The frame holds the stator of a 0.37 kW motor and sheds about 160 W into air blown along it. Measure z from the motor's mounting face toward the fan.

The stator core is 110.1 mm across, from z = 53 to 123, and must not turn or slide when warm. End shields meet us at z = 31 and 145, each with a 110 mm spigot 6 mm long, an O-ring and four M5 screws on 125 mm, one at the top. From z = 136 on, a cowl of 137.5 mm inside diameter goes over us.

The terminal box stands on a flat 69.5 mm above the axis, centred at z = 69, with M5 screws at ±26 mm both ways. Two bundles of leads rise into it at z = 47, 13.5 mm each side; their lugs are 8 mm wide. A rating plate goes on one flank, 67.5 mm out, with M3 screws at z = 58 and 118. Condensate must get out. 20,000 a year.

Heat comes first: an aluminium barrel shrunk tight on the core, with cast fins. Die casting in A380 makes thin fins cheaply at this volume. Within each quarter all fins are parallel, so one slide per quarter can draw them. They are 2 mm thick at the tip and reach 68 mm from the axis, inside the cowl.

The barrel is 116 mm outside and bored 110 mm, which grips the core by 0.1 mm. Aluminium outgrows steel by about 0.06 mm over 50 degrees, so a set screw through the neck backs the fit. Lead-in cones at both ends spare the O-rings.

The shield screws pass through lugs. Cheeks on seven of them keep a nut from turning. The front top lug lies under the neck, where no nut can go in, so it is tapped.

The neck has two 10 mm holes, enough for the lugs one at a time, over a flat ledge for cable bushes. Two 5 mm drains underneath have push-in plugs, which are pulled to let condensate out. The flanks also carry M6 pads.

CAD program (CadQuery, mm):

```python
"""Motor frame."""

from math import atan, copysign, cos, degrees, hypot, radians, sin, sqrt, tan
import cadquery as cq


def ring(circle, count, start=0):
    """Places evenly spaced on a circle of that diameter."""
    return [(circle / 2 * cos(a), circle / 2 * sin(a)) for a in (radians(start + k * 360 / count) for k in range(count))]


def both_sides(*places):
    return [(side * x, y) for x, y in places for side in (1, -1)]


def corners(x, y):
    return [(x, y), (-x, y), (-x, -y), (x, -y)]


def stepped(start, z, steps, end, lead=None, edge=0.5):
    """Turned outline: a face from diameter start at z, chamfered steps (diameter, to z), and a face to diameter end. The first may have a lead-in (rise, length)."""
    points = [(start / 2, z)]
    for d, to in steps:
        rise = d / 2 - points[-1][0]
        c, run = lead or [edge if abs(rise) > 2 * edge else abs(rise)] * 2
        points += [(d / 2 - copysign(c, rise), z), (d / 2, z + copysign(run, to - z)), (d / 2, to)]
        z, lead = to, None
    return list(dict.fromkeys((round(r, 4), round(h, 4)) for r, h in points + [(end / 2, z)]))


def frame(origin, x_dir, normal):
    """The location of a plane."""
    return cq.Location(cq.Plane(origin, x_dir, normal))


def pos(x, y, z=0):
    return cq.Location(cq.Vector(x, y, z))


def up(z):
    return pos(0, 0, z)


STOCK, BORE_STOCK = 0.5, 0.6  # on a cast face, on a cast diameter
PITCH = {3: 0.5, 4: 0.7, 5: 0.8, 6: 1, 8: 1.25, 16.66: 1.337, 20: 1.5}
CLEAR = {3: 3.4, 4: 4.5, 5: 5.5, 6: 6.6, 8: 9}
BORE_LEAD = (0.8, 0.8 / tan(radians(30)))
YZ = frame((0, 0, 0), (0, 1, 0), (1, 0, 0))
CASE_FACE = frame((0, 0, 0), (-1, 0, 0), (0, 0, -1))
BARREL, STATOR_D, FRAME_FROM, FRAME_TO, FIN_TIP, FIN_PITCH = 116, 110, 31, 145, 68, 9.6
FRAME_MID = (FRAME_FROM + FRAME_TO) / 2
LUG_CIRCLE = 125
LUG = 12
FRAME_LUG = 7.5
TOP_LUG_THREAD = 18
SHIELD_SCREWS, FRAME_FRONT = ring(LUG_CIRCLE, 4), CASE_FACE * up(-FRAME_FROM)
NUTTED_LUGS = [SHIELD_SCREWS[k] for k in (0, 2, 3)]
NUT_SEATS = [*[frame((x, y, FRAME_FROM + FRAME_LUG), (x, y, 0), (0, 0, 1)) for x, y in NUTTED_LUGS],
             *[frame((x, y, FRAME_TO - FRAME_LUG), (x, y, 0), (0, 0, -1)) for x, y in SHIELD_SCREWS]]
FRAME_BORE = stepped(LUG_CIRCLE + LUG + 4, FRAME_FROM, [(STATOR_D, FRAME_TO + 1)], STATOR_D - 6, BORE_LEAD)
FRAME_END = stepped(LUG_CIRCLE + LUG + 4, FRAME_TO, [(STATOR_D, FRAME_TO - 2)], STATOR_D - 6, BORE_LEAD)
MOTOR_PAD_FACE, MOTOR_PADS, PAD_THREAD = 59, corners(40, 24), 14
PLATE_FACE = 67.5
PLATE_SCREWS = [(0, 30), (0, -30)]
PLATE_THREAD = 7
NECK, NECK_TOP, NECK_Z, NECK_SCREWS, NECK_THREAD = 66, 69.5, 69, corners(26, 26), 15
LEAD_HOLE, LEAD_DEPTH, LEAD_HOLES = 10, 20, both_sides((13.5, 22))  # the M4 ring lugs pass one at a time
BUSH_SEAT = -11.5
DRAIN, DRAINS, UNDERSIDE = 5, both_sides((38, 0)), frame((0, -BARREL / 2, FRAME_MID), (0, 0, 1), (0, -1, 0))  # for condensate
ON_NECK = frame((0, NECK_TOP, NECK_Z), (1, 0, 0), (0, 1, 0))
FLANKS = [frame((0, 0, FRAME_MID), (0, 1, 0), (side, 0, 0)) for side in (-1, 1)]


def lean(depth, inside=False):
    """How far a die-cast wall leans over its depth."""
    return sqrt(abs(depth)) / (5.8 if inside else 10)


def draft(depth, inside=False):
    return degrees(atan(lean(depth, inside) / abs(depth)))


def turned(outline):
    return cq.Workplane("XZ").polyline(outline).close().revolve(360, (0, 0, 0), (0, 1, 0)).val()


def rod(d, z0, z1, d1=None):
    return turned([(0, z0), (d / 2, z0), ((d1 or d) / 2, z1), (0, z1)])


def boss(d, root, tip):
    """A cast boss, d across at its tip."""
    return rod(d, tip, root, d + 2 * lean(tip - root))


def core(d, mouth, floor):
    """A cast hole, d across at its mouth."""
    return rod(d, mouth, floor, d - 2 * lean(mouth - floor, True))


def skim(outline, way):
    """What the lathe takes off a casting, from the side way (+1 or -1)."""
    far = outline[0][1] + 3 * way
    return turned(outline + [(outline[-1][0], far), (outline[0][0], far)])


def tap_drill(d):
    return round(d - PITCH[d] + 0.01, 1)


def drill_depth(d, depth):
    return depth + 1.6 * PITCH[d]


def tapped(d, depth):
    r, floor = tap_drill(d) / 2, -drill_depth(d, depth)
    return turned([(0, 1), (d / 2, 1), (d / 2, -depth), (r, -depth), (r, floor), (0, floor - r / tan(radians(70)))])


def pilot(d, depth):
    """A cored lead for a drill of that size, which keeps its boss from being a lump."""
    return core(d - 0.3, STOCK, -depth)


def tap_pilot(d, depth):
    return pilot(tap_drill(d), drill_depth(d, depth))


def at(shape, places=((0, 0),), on=up(0)):
    """Copies of a shape at places on a plane."""
    return [shape.moved(on * pos(*place)) for place in places]


def around(shape, count):
    return [shape.rotate(cq.Vector(0, 0, 0), cq.Vector(0, 0, 1), k * 360 / count) for k in range(count)]


def flat(features):
    return [one for feature in features for one in (feature if isinstance(feature, list) else [feature])]


def join(body, *features):
    """Adds features, or lists of them, to a body."""
    return body.fuse(*flat(features)).clean()


def cut(body, *features):
    return body.cut(*flat(features)).clean()


def drafted(sketch, z0, z1, inside=False):
    """A cast wall or pocket that has the sketch's outline at z0 and narrows toward z1."""
    return cq.Workplane("XY").placeSketch(sketch).extrude(z1 - z0, taper=draft(z1 - z0, inside)).val().moved(up(z0))


def wedge(root, tip, height):
    """A rib or pad that tapers from one rectangle to another."""
    return cq.Workplane("XY").rect(*root).workplane(offset=height).rect(*tip).loft(ruled=True).val()


def panel(length, width, corner):
    return cq.Sketch().rect(length, width).vertices().fillet(corner)


def fin(offset, length=FRAME_TO - FRAME_FROM - 6):
    """One cooling fin that points along +x at that height and falls at both ends."""
    root, tip = sqrt((BARREL / 2 - 1) ** 2 - (abs(offset) + 2) ** 2), sqrt(FIN_TIP ** 2 - (abs(offset) + 1) ** 2)
    height = tip - root
    blade = wedge((2 + 2 * lean(height, True), length), (2, length - 3), height)
    # each end falls from 14 along the crest to 3.5 down the leaning end face
    end_face = hypot(1.5, height)
    slope = 3.5 * height / end_face / (14 + 3.5 * 1.5 / end_face)
    peak = height + slope * ((length - 3) / 2 - 14)
    foot = (peak + 1) / slope
    roof = cq.Workplane("YZ").polyline([(-foot, -1), (foot, -1), (0, peak)]).close().extrude(5, both=True).val()
    return blade.intersect(roof).moved(YZ * pos(offset, FRAME_MID, root))


def lug(z0, z1):
    """A bolt lug on +x."""
    return (
        cq.Workplane("XY")
        .moveTo(BARREL / 2 - 2.5, -LUG / 2 - 0.6)
        .lineTo(LUG_CIRCLE / 2, -LUG / 2)
        .threePointArc((LUG_CIRCLE / 2 + LUG / 2, 0), (LUG_CIRCLE / 2, LUG / 2))
        .lineTo(BARREL / 2 - 2.5, LUG / 2 + 0.6)
        .close()
        .extrude(z1 - z0, taper=draft(z1 - z0))
        .val()
        .moved(up(z0))
    )


def frame_casting():
    start, end = FRAME_FROM - STOCK, FRAME_TO + STOCK
    barrel = rod(BARREL, start, end)
    hollow = (
        cq.Sketch()
        .rect(NECK - 7, NECK - 7)
        .push(NECK_SCREWS)
        .rect(9, 9, mode="s")
        .reset()
        .push([(0, NECK / 2)])
        .rect(11, 34, mode="s")
        .reset()
        .vertices()
        .fillet(2)
    )
    ledge = wedge((43, 15), (44, 16), -6).moved(pos(0, LEAD_HOLES[0][1], BUSH_SEAT))  # for the lead bushes
    seats = [seat * YZ * up(BARREL / 2 - 1.5 - LUG_CIRCLE / 2) for seat in NUT_SEATS]

    body = join(barrel, *[around(fin(k * FIN_PITCH), 4) for k in (-4, -3, -2, -1, 1, 2, 3, 4)],
                fin(0, 58).rotate(cq.Vector(0, 0, 0), cq.Vector(0, 0, 1), -90),
                around(lug(start, FRAME_FROM + FRAME_LUG), 4), around(lug(end, FRAME_TO - FRAME_LUG), 4))
    body = join(body, *[at(wedge((13.5, 20), (12, 18.5), 24), MOTOR_PADS, flank * up(MOTOR_PAD_FACE - 24)) for flank in FLANKS],  # spare foot pads
                at(boss(8, BARREL / 2 - 1, PLATE_FACE), PLATE_SCREWS, FLANKS[0]), at(drafted(panel(NECK + 2, NECK + 2, 5), -26, STOCK), on=ON_NECK),
                at(wedge((2, 68), (1.5, 67), 3), both_sides((2 * FIN_PITCH, 0)), FLANKS[0] * up(PLATE_FACE - 3)),  # rails under the rating plate
                [wedge((LUG + 0.6, 10), (LUG - 0.2, 9), 7).moved(seat) for seat in seats])
    body = cut(body, [wedge((8.1, 6), (8.5, 6), 7).moved(seat * pos(0, 3, 1.2)) for seat in seats])  # the cheeks keep each nut from turning

    pocket = cut(drafted(hollow, STOCK, -24, True), boss(10, -13, STOCK), ledge)
    pocket = join(pocket, pilot(tap_drill(5), 10)).moved(ON_NECK)
    return cut(body, cut(pocket, barrel),
               core(STATOR_D - BORE_STOCK, start, FRAME_MID), core(STATOR_D - BORE_STOCK, end, FRAME_MID),
               *[at(tap_pilot(6, PAD_THREAD), MOTOR_PADS, flank * up(MOTOR_PAD_FACE)) for flank in FLANKS],
               at(tap_pilot(5, NECK_THREAD), NECK_SCREWS, ON_NECK), at(tap_pilot(5, TOP_LUG_THREAD), [SHIELD_SCREWS[1]], FRAME_FRONT))


part = cut(
    frame_casting(),
    skim(FRAME_BORE, -1), skim(FRAME_END, 1), at(rod(2 * NECK, 0, 1), on=ON_NECK), at(tapped(5, NECK_THREAD), NECK_SCREWS, ON_NECK),
    at(rod(LEAD_HOLE, 0, -LEAD_DEPTH), LEAD_HOLES, ON_NECK), at(rod(5, 0, -NECK_THREAD), on=ON_NECK),  # for the leads and the stator's set screw
    *[at(tapped(6, PAD_THREAD), MOTOR_PADS, flank * up(MOTOR_PAD_FACE)) for flank in FLANKS],
    at(tapped(3, PLATE_THREAD), PLATE_SCREWS, FLANKS[0] * up(PLATE_FACE)),
    at(rod(CLEAR[5], FRAME_TO - FRAME_LUG - 1, FRAME_TO), SHIELD_SCREWS), at(rod(CLEAR[5], 0, -FRAME_LUG - 1), NUTTED_LUGS, FRAME_FRONT),
    at(tapped(5, TOP_LUG_THREAD), [SHIELD_SCREWS[1]], FRAME_FRONT), at(rod(DRAIN, 1, -5), DRAINS, UNDERSIDE),
)

result = cq.Workplane(obj=part)
```
